A desktop 3D printer carries its filament spool at the left rear, on a plastic tube that this arm holds. The base's side rail has an outer face 20 high, flat but for its edges, which are rounded to a radius of 1.5. Its middle is 75 above the bench; a slot along that middle takes M4 nuts anywhere. The tube is 92 long with a flat root 21 across, and one 4.8 tapping screw through the arm holds it. Spools are up to 200 across with a bore of 52 or more, so they hang about 15 below the tube's axis, and they should clear the bench by 50 or more. While hanging up a spool, a hand may lean on the tube's free end with 50 N. The printer stands indoors, and 10,000 arms are needed a year.

A spool of 200 on this bench line needs the tube's axis at 165 or higher. The arm rises 112 above the rail's middle, to 187, which leaves 72 below the spool.

It is one stamped blank of S235, 4 thick, bent once. A 39 mm foot lies on the rail with two M4 screws 18 apart. The rest turns out and back by 45°, and the tube points forward again from it. The tube's free end comes to within 4 mm of the foot's end along the rail, so a lean there mostly twists the foot and hardly swings it about its screws.

The end stands 136 out. That twist is 50 × 134 = 6,700 N mm, about 70 MPa of shear in the 20 × 4 section, against some 135 for this steel. The foot tips about the lower edge of the rail's flat, 8.5 below the screws, and so pulls on the two with 50 × 136 / 8.5 = 800 N together. The slanting part is 24 wide at its narrowest. Powder coat covers it all.

The model, in build123d:

```python
"""Spool arm. Its x counts from the side rail, its y from the end of its foot, its z from the rail's middle, 75 above the bench."""

import math
from build123d import *

UP = (0, 0, 1)
BACK = (0, 1, 0)
RIGHT = (1, 0, 0)
CLEAR = {3: 3.4, 4: 4.5, 5: 5.5}  # clearance holes
THICK = 4
CELL = 20
HALF = CELL / 2
SPOOL_TURN = 45
SPOOL_OUT = 93
SPOOL_RISE = 112
SPOOL_END = 12
SPOOL_FOOT, SPOOL_SCREWS = 39, (-30, -12)


def along(x):
    """A sketch plane for y and z, which extrudes toward the right."""
    return Plane.YZ.offset(x)


def outline(*corners, mode=Mode.ADD):
    """Adds a polygon to the sketch; a third number is that corner's radius."""
    face = Face(Wire.make_polygon([corner[:2] for corner in corners]))
    for x, y, radius in (corner for corner in corners if len(corner) == 3):
        face = face.fillet_2d(radius, [min(face.vertices(), key=lambda v: math.hypot(v.X - x, v.Y - y))])
    add(face, mode=mode)


def holes(points, diameter):
    with Locations(*points):
        Circle(diameter / 2, mode=Mode.SUBTRACT)


def bend(centre, axis, length, start, end, thickness, radius=None):
    """A bend about the line from centre along axis, between the directions start and end."""
    centre, axis, start, end = map(Vector, (centre, axis, start, end))
    inner = centre + start * (radius or thickness)
    outer = inner + start * thickness
    section = Face(Wire.make_polygon([inner, outer, outer + axis * length, inner + axis * length]))
    revolve(section, Axis(centre, start.cross(end)), start.get_angle(end))


SPOOL_BACK = Vector(RIGHT).rotate(Axis.Z, SPOOL_TURN)
SPOOL_FACE = Plane(origin=Vector(-2 * THICK, 0, 0) + SPOOL_BACK * THICK, x_dir=Vector(BACK).rotate(Axis.Z, SPOOL_TURN), z_dir=SPOOL_BACK)

out, top = SPOOL_OUT + SPOOL_END, SPOOL_RISE + SPOOL_END
with BuildPart() as arm:
    with BuildSketch(along(0)):
        outline((0, -HALF), (0, HALF), (-SPOOL_FOOT, HALF, 3), (-SPOOL_FOOT, -HALF, 3))
        holes([(y, 0) for y in SPOOL_SCREWS], CLEAR[4])
    extrude(amount=-THICK)
    bend((-2 * THICK, 0, -HALF), UP, CELL, RIGHT, SPOOL_BACK, THICK)
    with BuildSketch(SPOOL_FACE):
        outline((0, -HALF), (CELL, -HALF, 6), (out, SPOOL_RISE - 4, 8), (out, top, 8), (SPOOL_OUT - 6, top, 8), (THICK, HALF, 4), (0, HALF))
        holes([(SPOOL_OUT, SPOOL_RISE)], CLEAR[5])
    extrude(amount=THICK)

result = arm.part
```
